Inside a talking skull with display eyes, this circuit board carries the controller, shares out its signals and its 5 V, and makes 3.3 V from that 5 V. Datum: the board's middle, y toward the back of the head.

- Controller above it: 22.9 by 50.8 mm, centred. It plugs into two socket strips at 2.54 mm pitch with 0.64 mm square pins: 16 ways at x = −10.16, centred on y = 0, and 12 ways at x = +10.16, centred on y = −5.08.
- Leads, pluggable with the controller in place: displays, eight wires, toward −x; sound module (5 V), sensor and a spare (both 3.3 V), four wires each, toward +x. No 3.3 V plug may fit the 5 V port.
- Port sockets: 2.0 mm pitch, 0.5 mm pins, 4.5 mm wide, 3.9 mm longer than their pin row.
- Posts at (±19.5, ±24.5) for 2.2 mm screws with 4.2 mm heads.
- Neighbouring boards begin at x = −25 and +26.
- Currents: 5 V, 700 mA peak; 3.3 V, 195 mA peak.
- Dry indoor air; ten a year.

The controller covers the middle, so the ports must stand beside it. A width of 46 mm leaves a strip on each side and still clears the neighbours by 2 and 3 mm. The length of 56 mm takes in the four posts.

The board is 1.6 mm FR4, etched and drilled, which needs no tooling for ten a year. Its corners have a 2 mm radius. A 1 A regulator soldered to it, not drawn in the model, makes the 3.3 V, and loses 1.7 × 0.195 = 0.33 W at the peak.

The eight-way port has its pins at x = −16.5. The other three stand in line at x = +16.5, at y = −13.5, 0 and 14. The sound port has four ways. The sensor and spare ports have five, one of them empty, so their longer plugs cannot enter the 5 V port.

Strip holes are 1.0 mm, because a 0.64 mm square pin measures 0.91 mm across its corners. Port holes are 0.75 mm for 0.5 mm pins, and the screw holes are 2.7 mm.

The part in build123d (millimetres):

```python
"""Interface board."""

from build123d import *

PCB = 1.6
PITCH = 2.54
BOARD_HOLE = 2.7
BOARD_CORNER = 2
INTERFACE_SIZE = (46, 56)
INTERFACE_HOLES = [(x, y) for x in (-19.5, 19.5) for y in (-24.5, 24.5)]
INTERFACE_PORTS = {"displays": (8, -16.5, 9, 90), "sensor": (5, 16.5, -13.5, 90), "sound": (4, 16.5, 0, 90), "spare": (5, 16.5, 14, 90)}
PH_PITCH = 2
PH_HOLE = 0.75
STRIPS = {"long": (16, -4 * PITCH, 0), "short": (12, 4 * PITCH, -2 * PITCH)}
STRIP_HOLE = 1


def pin_row(ways, pitch=PITCH):
    return GridLocations(pitch, 1, ways, 1)


def port_place(port):
    """The middle of a port's row of pins, on top of its board."""
    _, x, y, turn = port
    return Pos(x, y, PCB) * Rot(Z=turn)


def bare_board(size, holes, ports):
    """A board with its screw holes and the pin holes of its ports, as a part of its own."""
    with BuildPart(mode=Mode.PRIVATE) as board:
        with BuildSketch():
            RectangleRounded(*size, BOARD_CORNER)
        extrude(amount=PCB)
        with Locations(holes):
            Hole(BOARD_HOLE / 2)
        for port in ports.values():
            with Locations(port_place(port)), pin_row(port[0], PH_PITCH):
                Hole(PH_HOLE / 2)
    return board.part


with BuildPart() as board:
    add(bare_board(INTERFACE_SIZE, INTERFACE_HOLES, INTERFACE_PORTS))
    for ways, x, y in STRIPS.values():
        with Locations(port_place((ways, x, y, 90))), pin_row(ways):
            Hole(STRIP_HOLE / 2)

result = board.part
```
